- A pool robot sucks water and leaves up a curved, flat duct. The duct is a PP channel, open at the front; this part closes it for good.
- Datum: y fore and aft from the robot's middle (front negative), z up from the track soles.
- The channel's front rims follow an arc through (y -68, z 18), (-98, 103) and (-112, 186).
- Between its cheeks the channel is about 220 wide up to z = 60, narrowing to about 184 from z = 150 up. The cheeks are 2.4 thick.
- In front, the tub's wall round the brush comes within 7 mm of the rims.
- Inside, nothing may catch leaves. Flow is 16 m³/h, with light suction.
- Chlorinated water. 30,000 a year.

The cover has to join a PP channel permanently and without leaks, so it is PP too and can be welded along both rims. It is injection moulded, parted along its curved inner face.

It is a curved sheet 2 mm thick that follows the rims' arc. It reaches over the full thickness of both cheeks, about 224 mm wide at the bottom and 189 at the top, so the weld has the whole rim to work on. That leaves about 5 mm to the tub's wall.

The weld is ultrasonic. Flat PP on flat PP melts unevenly and may leak, so each seat on the rims has a pointed ridge along its middle, 0.6 mm high and 0.7 mm wide at the root, which melts first.

Two lips, 1.6 mm thick, reach 2 mm into the channel and stand about 0.1 mm inside each cheek. They centre the cover while it is welded. They run only along the sides, in the direction of flow. Cut square at their lower ends, at z = 18, each would meet the stream with a step 1.6 mm wide and about 2 mm high, which could catch a stem. So the lips rise from nothing over their lowest 10 mm.

The model, in build123d:

```python
"""Duct cover."""

import math
from build123d import *

BODY_WALL = 3
DRAFT = 1
FLOOR_Z = 15
SLOT_W = 220
SLOT_Y = -58
DUCT_PATH = [(SLOT_Y, FLOOR_Z + BODY_WALL), (-89, 103), (-103, 186)]
DUCT_DEPTH = 18
DUCT_TOP_W = 184
FRONT = Plane.XZ


def slope(degrees):
    return math.tan(math.radians(degrees))


def whole(half):
    """An outline from its half at +x."""
    return [*half, *[(-p[0], *p[1:]) for p in reversed(half) if p[0]]]


def outline(points, z=0, radius=0, grow=0, on=Plane.XY):
    """A closed outline through corners (u, v) or (u, v, radius), grown all round."""
    spots = [Vector(p[0], p[1], z) for p in points]
    hand = math.copysign(1, sum(a.cross(b).Z for a, b in zip(spots, spots[1:] + spots[:1])))
    corners = []
    for k, spot in enumerate(spots):
        come, go = (spot - spots[k - 1]).normalized(), (spots[(k + 1) % len(spots)] - spot).normalized()
        spot += (come + go).cross(Vector(0, 0, hand)) * (grow / (1 + come.dot(go)))
        r = points[k][2] if len(points[k]) > 2 else radius
        bend = math.acos(max(-1, min(1, come.dot(go))))
        if r and bend > 1e-4:
            r = max(r + grow * hand * math.copysign(1, come.cross(go).Z), 0.3)
            leg = r * math.tan(bend / 2)
            corners.append([spot - come * leg, spot + (go - come).normalized() * (r / math.cos(bend / 2) - r), spot + go * leg])
        else:
            corners.append([spot])
    edges = []
    for corner, following in zip(corners, corners[1:] + corners[:1]):
        edges += [Edge.make_three_point_arc(*corner)] if len(corner) > 1 else []
        edges.append(Edge.make_line(corner[-1], following[0]))
    return on * Wire(edges)


def pad(points, z0, z1, radius=0, draft=DRAFT, grow=0, on=Plane.XY):
    """An outline extruded from z0 to z1; it narrows toward z1 by its draft."""
    base = outline(points, z0, radius, grow, on)
    if not draft:
        return Solid.extrude(Face(base), on.z_dir * (z1 - z0))
    return Solid.make_loft([base, outline(points, z1, radius, grow - abs(z1 - z0) * slope(draft), on)], ruled=True)


def closed(*curves):
    """A wire of the given edges, with straight lines across the gaps between them."""
    gaps = [(a @ 1, b @ 0) for a, b in zip(curves, curves[1:] + curves[:1])]
    return Wire([e for curve, (a, b) in zip(curves, gaps) for e in ([curve, Edge.make_line(a, b)] if (a - b).length > 1e-5 else [curve])])


def duct_band(front, rear):
    """What lies between two walls of the duct, given from its middle line."""
    (y0, z0), (y1, z1), (y2, z2) = DUCT_PATH
    wall = lambda off, way: Edge.make_three_point_arc(*[(-140, y + off * k, z) for y, z, k in ((y0, z0, 1.12), (y1, z1, 1), (y2, z2, 1))][::way])
    return Solid.extrude(Face(closed(wall(front, 1), wall(rear, -1))), (280, 0, 0))


def duct_front_view(grow, draft):
    (_, low), _, (_, high) = DUCT_PATH
    return pad(whole([(SLOT_W / 2, low - 5), (SLOT_W / 2, 60, 100), (DUCT_TOP_W / 2, 150, 100), (DUCT_TOP_W / 2, high + 5)]), 40, 125, draft=draft, grow=grow, on=FRONT)


def weld_ridge(height=0.6, root=0.7):
    """The pointed ridge on the seat at +x, along the middle of the rim. It is drawn as moulded, and melts into the rim."""
    half, ((y0, z0), (y1, z1), (y2, z2)) = DUCT_DEPTH / 2, DUCT_PATH
    seat = Edge.make_three_point_arc((0, y0 - half * 1.12, z0), (0, y1 - half, z1), (0, y2 - half, z2))
    across = lambda z: (SLOT_W + (DUCT_TOP_W - SLOT_W) * min(max((z - 60) / 90, 0), 1)) / 2
    rows = []
    for k in range(17):
        at, rise = seat @ (k / 16), height / (seat % (k / 16)).Z
        x = (across(at.Z - 5) + across(at.Z + 5)) / 2 + 0.8 - (at.Y + 40) * slope(0.5)  # the mean follows the channel's rounded bends
        rows.append(outline([(x - root, at.Y - rise), (x + root, at.Y - rise), (x, at.Y + rise)], at.Z))  # its lower half lies in the sheet
    return Solid.make_loft(rows, ruled=True)


half = DUCT_DEPTH / 2
with BuildPart() as cover:
    add(duct_band(-half - 2, -half) & duct_front_view(2, -0.5))
    # two lips locate it between the duct's cheeks; they rise from nothing at the lower end, so that no stem catches
    y, z = DUCT_PATH[0]
    ramp = pad([(y - half - 1.2, z - 1), (y, z - 1), (y - half - 3.6, z + 12)], -150, 150, draft=0, on=Plane.YZ)
    add(((duct_band(-half - 1, 2 - half) - ramp) & duct_front_view(-0.5, -0.5)) - duct_front_view(-2.1, -0.5))
    # a ridge on each seat for the ultrasonic weld
    ridge = weld_ridge()
    add([ridge, ridge.mirror(Plane.YZ)])

result = cover.part
```
